On a blimp, a propeller duct is held on a cross tube of 9.98 mm diameter, and this part closes the joint, so that the duct can neither turn nor slide on the tube. The duct's lug forms a trough 24.8 mm wide with a half-round seat; its floor lies 0.4 mm below the tube's axis, and it has pilot holes for 2.9 x 16 mm tapping screws 8.4 mm to each side of the axis. In line with the screws the tube has a notch 6.6 mm long, with a flat floor 4.2 mm from the axis; the lug ends 10 mm beyond the screws, and the duct's wall stands 13.6 mm the other way. Thrust is 3.5 N, and a duct that catches on something puts 1 N m on the joint.

Friction alone would let a duct creep out of line, so the clamp has a key. It is 6 mm long, lies on the notch's flat floor, and holds the clamp to 0.3 mm endways either way. The screws have 0.25 mm of play in their 3.4 mm holes, so the duct is held to 0.55 mm.

The block is 21 x 24 mm and 8.6 mm high, with 0.4 mm of play on each side in the trough. Its underside stays 0.4 mm above the tube's axis, which leaves a 0.8 mm gap to the lug: the screws pull on the tube and not on the lug. About 4 mm of material remains over the groove, and the 16 mm screws still reach 6.6 mm into the lug.

Without the key, 1 N m at a friction of 0.2 would need about 250 N in each screw; how far the key relieves them is to be tested. ASA, printed solid on its back with the groove upward, needs no support.

The part in CadQuery (millimetres):

```python
"""Tube clamp. The duct's coordinates: x along the tube, from the duct's axis toward the lug's end; z up from the duct's rear face, with the tube's axis at z = 8."""

import cadquery as cq

TUBE_D = 9.98
CLAMP_FLAT, CLAMP_KEY_L = 4.2, 6  # notches in the tube: their floor from its axis, and the keys that lie in them
DUCT_AXIS = 8
LUG_END, LUG_HALF, CLAMP_START, CLAMP_GAP, CLAMP_TOP, CLAMP_SCREW = 79, 14.4, 58, 0.8, 17, (69, 8.4)
CLEAR_3 = 3.4
SIDES = (-1, 1)

CLAMP_SCREWS = [(CLAMP_SCREW[0], side * CLAMP_SCREW[1]) for side in SIDES]

length = LUG_END - CLAMP_START
bottom = DUCT_AXIS + CLAMP_GAP / 2
key_floor = DUCT_AXIS + CLAMP_FLAT

tube = cq.Workplane("YZ", origin=(CLAMP_START, 0, DUCT_AXIS)).circle(TUBE_D / 2).extrude(length)
key = cq.Workplane("XY", origin=(CLAMP_SCREW[0], 0, key_floor)).box(
    CLAMP_KEY_L, TUBE_D, CLAMP_TOP - key_floor, centered=(True, True, False)
)
screws = cq.Workplane("XY").pushPoints(CLAMP_SCREWS).circle(CLEAR_3 / 2).extrude(CLAMP_TOP)

clamp = (  # in the duct's coordinates
    cq.Workplane("XY", origin=(CLAMP_START, 0, bottom))
    .box(length, 2 * (LUG_HALF - 2.4), CLAMP_TOP - bottom, centered=(False, True, False))
    .edges("|Z")
    .fillet(2)
    .cut(tube)
    .union(key)
    .cut(screws)
)

result = clamp
```
